- Job: keep six 3 mm rubber cables in order under a tube while a hull shell slides over them. They must press in and pull out by hand.
- Datum: tube axis; x aft, angles below the horizontal, the same on both sides.
- Tube: radius 55, smooth, anodised aluminium.
- Each side has three cables that run aft, forward and aft again: nine passes, at 25.2, 29.3, 33.4, 52.5, 56.6, 60.7, 79.8, 83.9 and 88.0 degrees. Their middles lie at radius 57.5.
- Lengthwise room: x 164 to 189. The cables turn beyond it.
- The shell comes on from aft. Its inside radius is 60.6 at x 190 and larger ahead. Lumps in it sweep everything above 19.5 mm below the axis.
- Load: fingers pressing cables in. Flooded, sea water.
- 200 a year.

Eighteen passes lie so close that separate clips would not fit: neighbours are 4.1 mm apart at their middles. One curved comb with eighteen grooves holds them all.

Each groove is 3.2 mm across with a 2.5 mm mouth, so a 3 mm rubber cable squeezes in and then lies free. About 0.9 mm of wall remains between grooves and 0.85 mm under them. The tube backs that thin floor, since the comb is glued to it.

PA12 suits such thin walls. Powder printing with the grooves upright makes them without a tool, which 200 small pieces a year would hardly repay.

The comb spans 136 degrees and so ends just below the track of the shell's lumps. It is 23 mm long and reaches a radius of 59.2 mm, over 1 mm inside the shell. Its aft edge is bevelled by 1.5 mm over 3 mm, to guide the shell's mouth over it.

The part in FreeCAD (millimetres):

```python
"""Lead comb. Own z aft; its aft edge is bevelled for the tail shell's mouth."""

import math

import FreeCAD as App
import Part
from FreeCAD import Vector

PRINT_PLAY = 0.2
TUBE_R = 55
BOND = 0.05
SIDES = (-1, 1)  # port, starboard


def half_section(corners):
    """A profile to revolve, of z and radius: closed by straight lines through the corners."""
    points = [Vector(r, 0, z) for z, r in corners]
    return Part.Face(Part.makePolygon(points + points[:1]))


POD_LEAD_D = 3
S_R = 57.5
LANE_STEP, S_PITCH, LANES = 4.1, 19.1, 3  # from lead to lead, in degrees; the least angle between two legs of one lead; leads a side
COMB_X, COMB_R, COMB_ARC = (164, 187), 59.2, 136  # it stays under the track of the shell's lumps
GROOVE_D = POD_LEAD_D + PRINT_PLAY
GROOVE_MOUTH = 2.5


def legs(k):
    """The angles at which the k-th forward lead runs aft, forward and aft again; the last lead ends beside its twin, under the tube."""
    last = -90 + (LANES - 0.5 - k) * LANE_STEP
    middle = last + S_PITCH + 2 * k * LANE_STEP
    return middle + S_PITCH + 2 * (LANES - 1 - k) * LANE_STEP, middle, last


def lead_groove(length):
    """A lead squeezes through the mouth and lies free behind it: own z along the lead, own y out of the mouth."""
    neck, top = GROOVE_MOUTH / 2, COMB_R - S_R + 0.1
    r, z = GROOVE_D / 2, -length / 2
    y = math.sqrt(r**2 - neck**2)  # where the neck meets the round
    right, left = Vector(neck, y, z), Vector(-neck, y, z)
    round_part = Part.Arc(left, Vector(0, -r, z), right).toShape()
    mouth = Part.makePolygon([
        right,
        Vector(neck, top - 0.6, z),
        Vector(neck + 0.35, top, z),
        Vector(-neck - 0.35, top, z),
        Vector(-neck, top - 0.6, z),
        left,
    ])
    return Part.Face(Part.Wire([round_part] + mouth.Edges)).extrude(Vector(0, 0, length))


(front, back), inner = COMB_X, TUBE_R + BOND
origin, axis = Vector(0, 0, 0), Vector(0, 0, 1)

profile = half_section([(front, inner), (back, inner), (back, COMB_R - 1.5), (back - 3, COMB_R), (front, COMB_R)])
comb = profile.rotated(origin, axis, -90 - COMB_ARC / 2).revolve(origin, axis, COMB_ARC)

groove = lead_groove(back - front).translated(Vector(0, S_R, (front + back) / 2))
comb = comb.cut([groove.rotated(origin, axis, s * (angle - 90)) for s in SIDES for k in range(LANES) for angle in legs(k)])

result = comb
Part.show(result)
```
